Six hundred of these a year will carry the lifting deck of a pallet shuttle cart, one under each side of a 3 mm deck sheet. Each runs between end plates 944 mm apart. Dimensions are from its mid-length and centreline.

Lift cams push up through hardened pads at ±190.5 mm, and their line of contact wanders 20 mm either way. The pads' backs lie 30 mm below the sheet, and each is held by two M4 screws 34 mm either side of its middle and 10 mm outboard. Guide pins hang at ±445 mm: each has a 24 mm seat and, above a shoulder, a 14 mm spigot 3.5 mm long. Cross ties meet the inner side at ±270 mm.

The worst pallet bears only at ±425 mm, with 3.7 kN at each place. There is 65 mm of width, from 31 mm inboard to 34 mm outboard: with the deck down, the beam lies between a chain and the housings of the axle bearings. The deck is welded and works in a dry warehouse.

The 30 mm between sheet and pads sets the height, so strength has to come from width and wall. A box section of 60 × 30 × 4 mm in S355 is sawn to 944 mm and welded in.

With the load at the ends and the contact 20 mm inward, bending over the pads is 3.7 kN × 254.5 mm = 0.94 kN m. At a pad screw's hole that gives about 180 N/mm², half the yield strength.

The closed section also gives each guide pin two seats. The lower wall has a 24 mm hole and the upper wall a 14 mm hole, so the pin is held at two heights and its shoulder stops under the upper wall. Both are reamed in line after welding, which would otherwise pull them apart. The 4 mm upper wall is thicker than the spigot is long, so a screw from above can draw the pin tight. The M4 pad threads are cut in the lower wall only.

CAD program (CadQuery, mm):

```python
"""Deck beam."""

import cadquery as cq

DECK_Y = 475
DECK_T = 3
SKIN_Y = DECK_Y - DECK_T
BEAM_X, BEAM = 356, (60, 30, 4, 8)  # from the cart's middle to the beam's centreline; width, height, wall and corner radius of the box section
PAD_SCREW_Y = 34
PIN_Y = 445
PIN_SEAT = (24, 28)
PIN_SPIGOT = (14, 3.5)
CAM_FLANGE = (84, 5)
CAM_X = 351
CAM_BEARING = (115, 20)  # 6015: outside, width
CAM_Y = 190.5
PAD_X = CAM_X + CAM_FLANGE[1] + CAM_BEARING[1] / 2
BOTH = (1, -1)


def box_section(width, height, wall, radius, length):
    return (
        cq.Workplane("XY")
        .box(width, length, height)
        .edges("|Y")
        .fillet(radius)
        .faces("<Y or >Y")
        .shell(-wall)
    )


PAD_SCREWS = [(PAD_X - BEAM_X, s * CAM_Y + e * PAD_SCREW_Y) for s in (-1, 1) for e in BOTH]
PINS = [(0, s * PIN_Y) for s in BOTH]

beam = box_section(*BEAM, 2 * SKIN_Y)
for d, z, places in (
    (PIN_SPIGOT[0], BEAM[1] / 2, PINS),
    (PIN_SEAT[0], BEAM[2] - BEAM[1] / 2, PINS),
    (4, BEAM[2] - BEAM[1] / 2, PAD_SCREWS),
):
    beam = beam.cut(
        cq.Workplane("XY").workplane(offset=z).pushPoints(places).circle(d / 2).extrude(-BEAM[2])
    )

result = beam
```
